Automatic trailer coupling: an upright pin drops through a drawbar eye. Heights are from the eye's middle, pin closed.

- Eye: 40 mm hole, 30 mm thick, between jaws from ±28 to ±38 with 26 mm holes; pull 2,900 N.
- Guide: 25 mm lined bushes from 38 to 118. The pin must not land on the guide.
- Lift 80 mm, clearing the jaws' opening.
- A 20 mm rod comes from above, with a 6 mm cross pin, 30 mm long, at 271; the rod ends 10 mm below it.
- The rod may only lift. A spring, 18 mm outside and 120 mm long, closes the pin from under the rod.
- A hand must be able to lift the pin while the rod stays down, by a handle with an M8 × 11 stud.
- A lock bolt's underside lies at 286.5; allow 2 to 3 mm under it.
- 200 a year.

The rod must lift but never push, so the pin's head is a hollow sleeve around it. A slot through both walls, 6.5 mm wide, takes the cross pin. Going up, the cross pin lifts the slot's upper end. Coming down, only its weight and the spring on the bore's floor move the pin. The slot allows the full 80 mm, so a hand can lift the pin past a resting rod.

The shank is 24.94 mm for the bushes, and the jaw holes are wider, so it works as a cantilever from the guide's lower edge. With the eye at its lowest the lever is 51 mm: 2,900 × 51 / 1,523 = 97 MPa. 42CrMo4 at 30 HRC carries that easily and resists wear.

A 10 mm taper at the tip finds the hole. The 32 mm head starts 3 mm above the guide and ends 2.5 mm under the lock bolt. Its solid foot holds the handle's M8 thread. The piece is turned from bar, then drilled and slotted.

The model, in CadQuery:

```python
"""Tow pin, upright. z = 0 is the underside of its head, 121 above the eye's middle.

DRAW_Z, GUIDE_Z, PIN_TIP and PIN_SEAT are heights above the ground."""

import math
import cadquery as cq

PITCH = {3: 0.5, 4: 0.7, 5: 0.8, 6: 1, 8: 1.25, 10: 1.5}
DRAW_Z = 200
JAW_GAP = 56
JAW_T = 10
PIN_D, PIN_PLAY, PIN_TIP, PIN_NOSE, PIN_LIFT = 25, 0.06, 150, 10, 80
GUIDE_Z = DRAW_Z + JAW_GAP / 2 + JAW_T
GUIDE_BUSH = (28, 40)
PIN_FLOAT = 3
GUIDE_H = 2 * GUIDE_BUSH[1]
PIN_SEAT = GUIDE_Z + GUIDE_H + PIN_FLOAT
ROD_TAIL = 10
ROD_PIN = 6
PIN_SPRING_L = 120
PIN_HEAD_D = 32
PIN_BORE = 20.5
PIN_FLOOR = 20
PIN_SLOT = 6.5
HANDLE_Z = 10
HANDLE_THREAD = 16
PIN_EYE = PIN_FLOOR + PIN_SPRING_L + ROD_TAIL
PIN_HEAD_H = PIN_EYE + 13


def turn(rows):
    """Revolves rows (diameter, z) about z."""
    points = [(d / 2, z) for d, z in rows]
    return cq.Workplane("XZ").polyline(points).close().revolve(360, (0, 0, 0), (0, 1, 0))


def drill_point(d):
    return d / 2 / math.tan(math.radians(59))


def blind_hole(d, depth, pilot, beyond):
    """A hole down from z = 0, drilled on past its thread or reamed length."""
    return turn([(0, 0), (0, -depth - beyond - drill_point(pilot)), (pilot, -depth - beyond), (pilot, -depth), (d, -depth), (d, 0)])


def tapped(d, depth):
    """A blind tapped hole, down from z = 0."""
    return blind_hole(d, depth, round(d - PITCH[d] + 0.01, 1), 3 * PITCH[d])


TOW_PIN = [
    (0, PIN_TIP - PIN_SEAT),
    (PIN_NOSE, PIN_TIP - PIN_SEAT),
    (PIN_D - PIN_PLAY, PIN_TIP - PIN_SEAT + PIN_NOSE),
    (PIN_D - PIN_PLAY, 0),
    (PIN_HEAD_D, 0),
    (PIN_HEAD_D, PIN_HEAD_H - 1),
    (PIN_HEAD_D - 2 * 1, PIN_HEAD_H),
    (PIN_BORE + 2 * 0.5, PIN_HEAD_H),
    (PIN_BORE, PIN_HEAD_H - 0.5),
    (PIN_BORE, PIN_FLOOR),
    (0, PIN_FLOOR),
]
SLOT_TOP = PIN_EYE + (ROD_PIN - PIN_SLOT) / 2  # the slot's upper end hangs on the cross pin
SLOT_L = PIN_LIFT + PIN_SLOT - ROD_PIN

slot = (
    cq.Workplane("YZ")
    .center(0, SLOT_TOP - SLOT_L / 2)
    .slot2D(SLOT_L + PIN_SLOT, PIN_SLOT, 90)
    .extrude(PIN_HEAD_D, both=True)
)
handle_hole = (
    tapped(8, HANDLE_THREAD)
    .rotate((0, 0, 0), (1, 0, 0), -90)
    .translate((0, PIN_HEAD_D / 2, HANDLE_Z))
)

result = turn(TOW_PIN).cut(slot).cut(handle_hole)
```
